A motor's holding brake squeezes this disc between two flat steel faces with 760 N, and must hold 18 N m on the shaft. The front face, our datum, has a 64 mm bore and the rear one 49 mm; both are 116 mm outside, and they open to 6.3 mm, of which 0.3 mm must stay free for running. The disc turns with a steel hub, along which it must slide: 26 teeth of module 2 and 20°, 0.1 mm thin, 56 mm over the tips, reaching 4.8 mm behind the datum. Three 8 mm spacers stand round it on a 103 mm circle. Yearly quantity: 3,000.

Friction and teeth come in one piece here: a phenolic friction compound, pressed in a shut mould. With a friction of 0.36 and a mean radius of 38 mm, two faces hold 2 x 760 x 0.038 x 0.36 = 20.8 N m.

The 92 mm outside leaves 1.5 mm to the spacers. The thickness is 6 mm, which gives the 0.3 mm of running gap, so both faces are turned after pressing. Outside and bore are drafted 1° each way from the middle, to leave both mould halves.

The tooth spaces are 0.2 mm wider than nominal. With the hub's thin teeth this makes 0.3 mm of play, so the disc slides freely. At full torque each tooth carries 20.8 / 0.026 / 26 = 31 N, or about 2 MPa over the overlap with the hub, which the compound stands.

The model, in FreeCAD:

```python
"""Friction disc."""

import math
import FreeCAD as App
import Part
from FreeCAD import Vector

LINING_T = 6
LINING_D = 92
HUB_MODULE = 2
HUB_TEETH = 26


def turned(point, degrees):
    c, s = math.cos(math.radians(degrees)), math.sin(math.radians(degrees))
    return Vector(point[0] * c - point[1] * s, point[0] * s + point[1] * c, 0)


def spline_teeth(thinner, root, tip):
    """The outline of the hub's involute teeth, between two radii, with a gap on +x.

    It is a list of arcs, counterclockwise, each given by three points."""
    pitch = HUB_MODULE * HUB_TEETH / 2
    base = pitch * math.cos(math.radians(20))

    def flank(r, side, k):
        pressure = math.acos(min(base / r, 1))
        half = (math.pi * HUB_MODULE / 2 - thinner) / (2 * pitch) + math.tan(math.radians(20)) - math.radians(20) - math.tan(pressure) + pressure
        return turned((r, 0), 360 * (k + 0.5) / HUB_TEETH + side * math.degrees(half))

    start = max(root, base)
    radii = (start, (start + tip) / 2, tip)
    arcs = []
    for k in range(HUB_TEETH):
        arcs.append([flank(r, -1, k) for r in radii])
        arcs.append([flank(tip, -1, k), turned((tip, 0), 360 * (k + 0.5) / HUB_TEETH), flank(tip, 1, k)])
        arcs.append([flank(r, 1, k) for r in reversed(radii)])
        arcs.append([flank(start, 1, k), turned((root - 0.02, 0), 360 * (k + 1) / HUB_TEETH), flank(start, -1, k + 1)])
    return arcs


def crossing(a, b, near):
    """The point where two circles (centre, radius) cross, on the side of a given point."""
    (p, r), (q, s) = a, b
    d = (q - p).Length
    along = (q - p) * (1 / d)
    across = Vector(-along.y, along.x, 0)
    x = (d**2 + r**2 - s**2) / (2 * d)
    h = math.sqrt(r**2 - x**2)
    points = [p + along * x + across * h, p + along * x - across * h]
    return min(points, key=lambda point: (point - near).Length)


def widened(arcs, distance, z):
    """The wire of an outline at height z, moved outwards with sharp corners."""
    circles, middles = [], []
    for first, mid, last in arcs:
        circle = Part.Arc(first, mid, last).toShape().Curve
        centre, radius = circle.Center, circle.Radius
        bulges = (mid - first).cross(last - mid).z > 0
        moved = radius + (distance if bulges else -distance)
        circles.append((centre, moved))
        middles.append(centre + (mid - centre) * (moved / radius))
    corners = [crossing(circles[i - 1], circles[i], arcs[i][0]) for i in range(len(arcs))]
    edges = []
    for i, mid in enumerate(middles):
        edges.append(Part.Arc(corners[i], mid, corners[(i + 1) % len(corners)]).toShape())
    return Part.Wire(edges).translated(Vector(0, 0, z))


HUB_TIP_R, HUB_ROOT_R = HUB_MODULE * (HUB_TEETH / 2 + 1), HUB_MODULE * (HUB_TEETH / 2 - 1.25)


def lining_bore():
    return spline_teeth(-0.2, HUB_ROOT_R + 1, HUB_TIP_R + 0.4)


stock = 0

middle = LINING_T / 2
height = LINING_T / 2 + stock
draft = height * math.tan(math.radians(1))

# the upper half narrows away from the middle, at the rim and in the bore
disc = Part.makeCone(LINING_D / 2, LINING_D / 2 - draft, height, Vector(0, 0, middle))
bore = Part.makeLoft([widened(lining_bore(), 0, middle), widened(lining_bore(), draft, middle + height)], True, True)
half = disc.cut(bore)

result = half.fuse(half.mirror(Vector(0, 0, middle), Vector(0, 0, 1)))
Part.show(result)
```
